The floor of a stove's burner head spreads the gas-air mixture from a central tube out to the ports. Heights are from the tube's shoulder.

- Tube: 7 mm spigot above an 8 mm shoulder. Its end is rolled outward to 8.2 mm after fitting.
- The head is screwed on by hand through this joint, which must not slip.
- Cap: its flat flange lies with the underside at 3.8, and its rim, 40.2 mm inside, curls under this piece's edge as far in as 38.3 mm.
- A gauze ring stands on this piece at a radius of 18.6, and needs a flat footing there.
- Pot-support wires pass below, with their tops at -3.3.
- It runs at about 250 °C, and pots boil over on it.
- 200,000 a year.

Heat and spilt food ask for stainless steel, and the volume for a press: 304 sheet, 0.5 mm thick, is blanked, drawn once and pierced.

A shallow cone joins the two neighbours. It rises 3.3 mm between radii of 6 and 16.5, about 17°, so one draw forms it and the mixture has a smooth way out. The bends have a middle radius of 2.5 mm, five times the sheet, which keeps it from tearing.

The flat rim runs out to 39.4 mm across. That carries the gauze and leaves the cap's curl about 0.55 mm of edge to hook under all round.

In the middle, a flat seat lies on the tube's shoulder. Its 7.1 mm hole has six half-round notches; when the tube's end is rolled over, its metal fills them, and the joint can carry the tightening torque.

The model, in OpenSCAD:

```openscad
/*
Burner bowl, upright. The tube's shoulder, from which the brief gives heights, is at z = 67.5 here.
*/

$fn = 96;

sheet = 0.5;
rim_z = 71.8;
bowl_z = 67.5;
bowl_seat_r = 6;
bowl_cone_r = 16.5;
bowl_r = 19.7;
keys = 6; // notches in the bowl, which the swage fills: the burner is screwed tight by its head
key_r = 0.4;
swage_r = 3.5;

function arc(centre, r, from, to, steps = 12) = [
    for (i = [0 : steps])
        let (a = from + (to - from) * i / steps)
        centre + r * [cos(a), sin(a)]
];

// A round shell of sheet t thick about a middle line.
module pressing(points, radius, t) {
    start = points[0];
    seat = points[1];
    cone = points[2];
    end = points[3];
    slope = atan2(cone[1] - seat[1], cone[0] - seat[0]);
    h = t / 2;
    m = radius * tan(slope / 2); // from a corner to the ends of its bend

    seat_centre = seat + [-m, radius];
    cone_centre = cone + [m, -radius];

    rotate_extrude($fn = 192)
        polygon(concat(
            [start - [0, h]],
            arc(seat_centre, radius + h, -90, slope - 90),
            arc(cone_centre, radius - h, slope + 90, 90),
            [end - [0, h], end + [0, h]],
            arc(cone_centre, radius + h, 90, slope + 90),
            arc(seat_centre, radius - h, slope - 90, -90),
            [start + [0, h]]
        ));
}

flange_z = rim_z - sheet / 2;
bowl_line = [
    [swage_r + 0.05, bowl_z + sheet / 2],
    [bowl_seat_r, bowl_z + sheet / 2],
    [bowl_cone_r, flange_z - sheet],
    [bowl_r, flange_z - sheet]
];
bowl_bend = 2.5;

module notches() {
    for (i = [0 : keys - 1])
        rotate(i * 360 / keys)
            translate([swage_r, 0, bowl_z - sheet])
                cylinder(r = key_r, h = 3 * sheet);
}

module bowl() {
    difference() {
        pressing(bowl_line, bowl_bend, sheet);
        notches();
    }
}

bowl();
```
